The rotor of a drone's motor needs a shaft, 18,000 a year. Its duty is to keep the rotor centred and to stop it from lifting off: the propeller pulls upward with up to 110 N at 6,500 rpm. Torque goes from rotor to propeller directly and does not pass through it.

Depths are from the rotor's top face. The rotor has a 10 mm bore, 9.2 mm deep, and must never creep upward off the shaft. Two 6900 bearings (10 mm bore) sit at 10 to 16 mm and 23 to 29 mm, with a spring washer in the 0.8 mm between the rotor and the upper one; the pull must end on the underside of the lower one's inner ring. Above the face lies the propeller's hub, 4 mm thick with a 13 mm bore, which has to be centred. Cables pass below, so end above 35 mm. Rain and chemical mist get in.

The pull is small for steel: 110 N over a 9.6 mm core is 1.5 MPa. The bearings' bore therefore sets the diameter, and what matters is fit and wear.

I turn it from 420 stainless in one set-up, harden it to 48 HRC and grind it. The mist asks for stainless, and the inner rings are only a push fit, so a soft shaft would wear under them.

A head 12.94 mm across and 2 mm high rests on the rotor's top. The rotor lifts against it and cannot creep off, whatever the press fit does. The same head centres the propeller's hub in its 13 mm bore. Below it the shaft is 10.04 mm where it is pressed into the rotor, then 10 mm for the bearings.

A 9.6 x 1.1 mm groove under the lower bearing takes a standard retaining ring, which passes the pull to the inner ring. A 1.5 mm land backs the groove, and the shaft ends at 31.5 mm.

CAD program (CadQuery, mm):

```python
"""Motor shaft. z runs up its axis, and the rotor's top face lies at z = 43 (BELL_TOP), so a depth of 10 mm is z = 33."""

import cadquery as cq

SHAFT_D = 10
BEARING_W = 6
BEARING_Z = (14, 27)
PRELOAD_HIGH = 0.8  # a spring washer at its working height
BELL_TOP = 43
PILOT_D, PILOT_H = 13, 2


def spun(profile):
    """Revolves (radius, z) points about Z."""
    return cq.Workplane("XZ").polyline(profile).close().revolve(360, (0, 0), (0, 1))


def oblong(x0, x1, y0, y1):
    return [(x0, y0), (x1, y0), (x1, y1), (x0, y1)]


_HUB_Z = BEARING_Z[1] + BEARING_W + PRELOAD_HIGH
CIRCLIP_Z = BEARING_Z[0] - 1
SHAFT_END, SHAFT_PRESS = CIRCLIP_Z - 1.5, 0.04
SHAFT_SIDE = [(SHAFT_D / 2 - 0.5, SHAFT_END), (SHAFT_D / 2, SHAFT_END + 0.5), (SHAFT_D / 2, _HUB_Z), ((SHAFT_D + SHAFT_PRESS) / 2, _HUB_Z + 0.5),
              ((SHAFT_D + SHAFT_PRESS) / 2, BELL_TOP), (PILOT_D / 2 - 0.03, BELL_TOP), (PILOT_D / 2 - 0.03, BELL_TOP + PILOT_H)]
CIRCLIP_GROOVE = (9.6, 1.1)  # DIN 471, 10 mm shaft

shaft = spun([(0, SHAFT_END), *SHAFT_SIDE, (0, BELL_TOP + PILOT_H)])
shaft = shaft.cut(spun(oblong(CIRCLIP_GROOVE[0] / 2, SHAFT_D, CIRCLIP_Z, CIRCLIP_Z + CIRCLIP_GROOVE[1])))

result = shaft
```
